Between an aluminium air spring and the tabletop that rests on it there must be a firm, even seat for a glued rubber pad, 3 mm thick, with 13 mm holes over the fasteners. The spring's top face, which is the datum, is 124 mm across and broken by six 10 mm screw wells on a 110 mm circle, with three M5 threads, 13 mm deep, between them on the same circle; the tabletop's flat steel underside lies 8 mm above it. The load is 1.66 kN at the worst corner, the room is dry at 15 to 30 °C, and at four a table we need 600 a year.

Laid straight on the spring, the pad would bridge six open wells. A plain steel disk covers them and gives the glue a face broken only by its own three screws, so I laser-cut it from S235, countersink it and zinc plate it.

With 3 mm of rubber in an 8 mm gap, the plate is 5 mm thick. The M5 heads need countersinks 2.85 mm deep, which leaves 2.15 mm of steel under them; a 3 mm plate would leave almost none. The heads end flush, so only rubber touches the tabletop.

The disk is 132 mm across, 4 mm past the spring's edge all round. Less the pad's three holes that is 13,300 mm², and the rubber carries 1,660/13,300 = 0.12 MPa.

Three screws on the 110 mm circle hold the plate, so a worn pad comes off with it and a new one can be glued on at the bench.

The part in CadQuery (millimetres):

```python
"""Support plate."""

import cadquery as cq

SUPPORT_D = 132
SUPPORT_T = 5
CLAMP_CIRCLE = 110
CLEAR = {3: 3.4, 4: 4.5, 5: 5.5, 6: 6.6, 8: 9}
SINK = 2.24  # an ISO 10642 head, in diameters

plate = (
    cq.Workplane("XY")
    .circle(SUPPORT_D / 2)
    .extrude(SUPPORT_T)
    .faces(">Z")
    .workplane()
    .polarArray(CLAMP_CIRCLE / 2, 30, 360, 3)
    .cskHole(CLEAR[5], SINK * 5, 90)
)

result = plate
```
